Inside each hull of our catamaran something has to take the thruster's screws. The hull floor there is a flat ASA skin 1.4 mm thick and 92 mm wide, and your part is bonded onto it. An air cell in the foam core begins 15.6 mm above the floor.

Four M4 screws come up from below at the corners of a rectangle 68 mm lengthwise by 52 across, and reach 6 mm into the part. The thruster pushes 23 N along the boat, 57 mm below the keel. Crews undo these screws at the bank, so the threads must last, and water that creeps up a screw must get no further. We need four a year.

The push tips the thruster with 23 × 57 = 1,311 N mm. Over 68 mm and two screws that is about 10 N each, so sealing and repeated use decide the shape, and strength doesn't.

I rout the block from solid ASA sheet, the same plastic as the skin it's bonded to. It is 92 × 76 × 10 mm. The four holes are 5 mm across for M4 threaded inserts, and blind: 7.5 mm deep, which clears the 6 mm of screw and leaves 2.5 mm of solid plastic above. No screw can open the hull.

Each hole has 9.5 mm of material to the nearest edge, and the block stays 5.6 mm below the air cell. The middle carries nothing, so a 44 × 32 mm window takes out about 15 g. The underside faces up on the router, so outline, window and holes come from one setup. All corners have a 7 mm radius.

The part in build123d (millimetres):

```python
"""Keel block."""

from build123d import *

CUT = Mode.SUBTRACT
m4_insert_hole = 5
keel_block, keel_window, keel_hole_depth = (92, 76, 10), (44, 32), 7.5  # solid sheet with blind holes, so that no screw opens the hull
keel_pocket_r = 7
mount_screws = [(i * 34, j * 26) for i in (-1, 1) for j in (-1, 1)]  # from the block's middle


def slab(length, width, z0, z1, r=0, at=((0, 0),), on=Plane.XY, mode=Mode.ADD):
    with BuildSketch(on.offset(z0)) as outline:
        with Locations(*at):
            RectangleRounded(length, width, r) if r else Rectangle(length, width)
    extrude(outline.sketch, z1 - z0, dir=on.z_dir, mode=mode)


def disc(d, z0, z1, at=((0, 0),), on=Plane.XY, mode=Mode.ADD):
    with BuildSketch(on.offset(z0)) as outline:
        with Locations(*at):
            Circle(d / 2)
    extrude(outline.sketch, z1 - z0, dir=on.z_dir, mode=mode)


def bore(d, z0, z1, at=((0, 0),), on=Plane.XY):
    disc(d, z0, z1, at, on, CUT)


with BuildPart() as block:
    slab(keel_block[0], keel_block[1], 0, keel_block[2], keel_pocket_r)
    slab(*keel_window, 0, keel_block[2], keel_pocket_r, mode=CUT)
    bore(m4_insert_hole, 0, keel_hole_depth, mount_screws)

result = block.part
```
